- Holds an end cap to a cylinder barrel, and also offers the thread by which a machine bracket holds the cylinder.
- Datum: the cap's outer face, against which the bracket lies.
- The cap's screw seat is 16.3 mm below that face, in a Ø9.4 mm counterbore. A 5.5 mm hole continues to the barrel, 22 mm below the face.
- The barrel has an M5 thread 17 mm deep, in soft aluminium.
- The bracket's M5 screw enters from outside and is tightened to about 7.2 kN. That pull passes through this piece into the barrel. Air pressure adds up to about 97 N.
- It is driven from the outer face and must not stand above it.
- Indoor machine air, -10 to +80 °C.
- 24,000 a year.

The bracket's preload sets the strength. An M5 shank has 14.2 mm² of stress area, and class 8.8 steel proves at 580 MPa: 8.2 kN against 7.2 kN. Softer steel would yield when the bracket is tightened. The 23MnB4 blank is cold headed with its socket, thread rolled, tapped in the head, then hardened, tempered and zinc plated.

The head is Ø9 mm and 16 mm long, ending 0.3 mm below the cap's face. A 6 mm hexagon only 2.5 mm deep drives it. The M5 thread runs 11.5 mm down from the top, so 9 mm remains below the socket for the bracket screw.

The 20 mm shank reaches 14.3 mm into the barrel, almost three diameters in aluminium, and stops short of the thread's end. A 0.3 mm radius eases the corner under the head.

The model, in FreeCAD:

```python
"""Cap screw. z = 0 is the underside of its head, which lies on the cap's seat, 16.3 mm below the outer face; +z points outward."""

import FreeCAD as App
import Part
from FreeCAD import Vector
from math import cos, pi, radians, sin, tan

PITCH = {3: 0.5, 4: 0.7, 5: 0.8, 6: 1.0}
LEAD_IN = 0.3
DRILL_POINT = 118
MOUNT_M = 5
CAP_SCREW_HEAD_D, CAP_SCREW_HEAD_L, CAP_SCREW_L = 9, 16, 20
CAP_SCREW_KEY, CAP_SCREW_SOCKET, CAP_SCREW_TAP_L, CAP_SCREW_DRILL_L = 6, 2.5, 11.5, 13
CAP_SCREW_PLAIN, CAP_SCREW_ROOT_R = 2, 0.3


def turned(outline):
    """The solid of revolution about z of a closed (radius, z) outline."""
    points = [Vector(r, 0, z) for r, z in outline]
    face = Part.Face(Part.makePolygon(points + points[:1]))
    return face.revolve(Vector(0, 0, 0), Vector(0, 0, 1), 360)


def hole(at, along, d, depth, thread=None, mouth=None, point=DRILL_POINT):
    """The room of a drilled hole; thread is (diameter, length), mouth the diameter of a 90 degree countersink."""
    first = thread[0] if thread else d
    outline = [(0, 0), ((mouth or first) / 2, 0)]
    if mouth:
        outline.append((first / 2, (mouth - first) / 2))
    if thread:
        outline += [(first / 2, thread[1]), (d / 2, thread[1])]
    outline += [(d / 2, depth), (0, depth + d / 2 / tan(radians(point / 2)))]
    room = turned(outline)
    room.Placement = App.Placement(Vector(*at), App.Rotation(Vector(0, 0, 1), Vector(*along)))
    return room


def cap_screw_outline(shank_d):
    """(radius, z) from the tip round to the top of the head."""
    head_r, shank_r = CAP_SCREW_HEAD_D / 2, shank_d / 2
    return [(0, -CAP_SCREW_L), (shank_r - LEAD_IN, -CAP_SCREW_L), (shank_r, LEAD_IN - CAP_SCREW_L), (shank_r, 0), (head_r, 0),
            (head_r, CAP_SCREW_HEAD_L - LEAD_IN), (head_r - LEAD_IN, CAP_SCREW_HEAD_L), (0, CAP_SCREW_HEAD_L)]


blank_d = MOUNT_M - 0.65 * PITCH[MOUNT_M]
screw = turned(cap_screw_outline(blank_d))
root = [e for e in screw.Edges
        if isinstance(e.Curve, Part.Circle)
        and abs(e.Curve.Radius - blank_d / 2) < 1e-5
        and abs(e.Curve.Center.z) < 1e-5]
screw = screw.makeFillet(CAP_SCREW_ROOT_R, root)

thread = Part.makeCylinder(MOUNT_M / 2, CAP_SCREW_L - CAP_SCREW_PLAIN, Vector(0, 0, -CAP_SCREW_L))
screw = screw.fuse(thread).removeSplitter()

corner_r = CAP_SCREW_KEY / 2 / cos(pi / 6)
corners = [Vector(corner_r * cos(i * pi / 3), corner_r * sin(i * pi / 3), CAP_SCREW_HEAD_L) for i in range(6)]
socket = Part.Face(Part.makePolygon(corners + corners[:1])).extrude(Vector(0, 0, -CAP_SCREW_SOCKET))
screw = screw.cut(socket)
screw = screw.cut(hole((0, 0, CAP_SCREW_HEAD_L), (0, 0, -1), MOUNT_M - PITCH[MOUNT_M], CAP_SCREW_DRILL_L, (MOUNT_M, CAP_SCREW_TAP_L)))

result = screw.removeSplitter()
Part.show(result)
```
